- Rear wheel of a light robot vacuum, free-running and unsprung; two per robot, 400,000 a year.
- Datum: wheel's axis and mid-plane, mm.
- Floor: 14 below the axis; wood, tile or vinyl, with hair and grit.
- Pin: fixed steel, 2.0 diameter, 20 long, centred.
- Pocket in the robot's tray: 12.6 wide at its mouth, 5 below the axis, narrowing upward by 1 degree a side; 32.5 long; roof 15.8 above the axis.
- Load 2.5 N; rolls at 0.2 m/s.
- No lubrication after assembly.

The axis height fixes a 28 mm wheel; the rest is about running dry and costing little. PP slides well enough on steel here: 2.5 N on a bore 2 mm across and 11.8 mm long is only 0.1 MPa. The bore is 2.2 mm, loose enough for some dust.

The tread is 10 mm wide and slightly crowned, falling 0.8 mm to its edges. It has 20 cross grooves that widen toward the sides, so they draw from a mould parted on the crown. The hub stands 0.9 mm proud on each side, so it and not the rim touches the pocket's wall.

A solid wheel would sink and cool slowly. I core it from both sides to a 1.6 mm web with five ribs on each face.

The part in build123d (millimetres):

```python
"""Idler."""

import functools
from math import cos, radians, sin, tan
from build123d import *

ADD = Mode.ADD
CUT = Mode.SUBTRACT
SIDES = (1, -1)
DRAFT = 0.6
WHEEL_W = 10.0
TREADS = 24
IDLER_D = 28.0
PIN_D = 2.0


def lean(height, angle=DRAFT):
    """How far a drafted wall draws in over its height."""
    return height * tan(radians(angle))


def polar(r, angle, x=0.0, y=0.0):
    return x + r * cos(radians(angle)), y + r * sin(radians(angle))


def pad(w, l, r=0.0, at=((0, 0),), turn=0.0):
    """Rectangles, with round corners if r is given."""
    with BuildSketch() as sketch:
        with Locations(*at):
            RectangleRounded(w, l, r, rotation=turn) if r else Rectangle(w, l, rotation=turn)
    return sketch.sketch


def outline(points, plane=Plane.XY):
    """A closed outline; a third number rounds that corner."""
    with BuildSketch(plane) as sketch:
        Polygon(*[p[:2] for p in points], align=None)
        for x, y, r in (p for p in points if len(p) == 3):
            fillet(sketch.vertices().sort_by_distance((x, y, 0))[0], r)
    return sketch.sketch


def drafted(sketch, z0, z1, angle=DRAFT, mode=ADD):
    """Extrudes a sketch from z0 to z1, drawn in toward z1."""
    start = Plane((0, 0, z0), x_dir=(1, 0, 0), z_dir=(0, 0, z1 - z0))
    solids = [Solid.extrude(Pos(0, 0, z0) * face, (0, 0, z1 - z0)) for face in sketch.faces()]
    if angle:
        solids = [s.draft([f for f in s.faces() if abs(f.normal_at().Z) < 0.5], start, angle) for s in solids]
    return add(solids, mode=mode)


def boss(d, z0, z1, at=((0, 0),), angle=DRAFT, mode=ADD):
    """Round bosses of diameter d at z0, drawn in toward z1."""
    h, planes = abs(z1 - z0), [Plane((x, y, z0), x_dir=(1, 0, 0), z_dir=(0, 0, z1 - z0)) for x, y in at]
    return add([Solid.make_cone(d / 2, d / 2 - lean(h, angle), h, p) if angle else Solid.make_cylinder(d / 2, h, p) for p in planes], mode=mode)


def hole(d, z0, z1, at=((0, 0),), angle=0.0):
    return boss(d, z0, z1, at, angle, CUT)


def turned(points, mode=ADD, start=0.0):
    """Revolves an outline of (radius, z) about z, from the angle given."""
    return revolve(outline(points, Plane.XZ).rotate(Axis.Z, start), Axis.Z, mode=mode)


def treads(r, count):
    """Cross grooves of a tread, widening toward both sides."""
    places = [polar(r + 0.3, 360 * (k + 0.5) / count) for k in range(count)]
    for s in SIDES:
        hole(2.8, s * (WHEEL_W / 2 + 0.5), 0, places, 5)


def wheel_hollows(r, hub_d, hub_l):
    """Cores a wheel out from both sides, leaving its web, hub and five spokes."""
    for s in SIDES:
        hole(2 * r, s * WHEEL_W / 2, s * 0.8, angle=1)
        boss(hub_d, s * 0.8, s * hub_l / 2)
        for k in range(5):
            drafted(pad(r - 1.2, 1.1, 0, [polar(r / 2 + 1.2, 72 * k)], 72 * k), s * 0.8, s * (WHEEL_W / 2 - 2), 1)


def crown(r):
    half = [(r - 0.8, WHEEL_W / 2), (r - 0.1, WHEEL_W / 2 - 2), (r, 0)]
    return half + [(a, -z) for a, z in half[-2::-1]]


@functools.cache
def make_idler():
    with BuildPart() as idler:
        turned([(0, WHEEL_W / 2), *crown(IDLER_D / 2), (0, -WHEEL_W / 2)])
        treads(IDLER_D / 2, TREADS - 4)
        wheel_hollows(IDLER_D / 2 - 2.4, PIN_D + 3.4, WHEEL_W + 1.8)
        hole(PIN_D + 0.2, -WHEEL_W, WHEEL_W)
    return idler.part


result = make_idler()
```
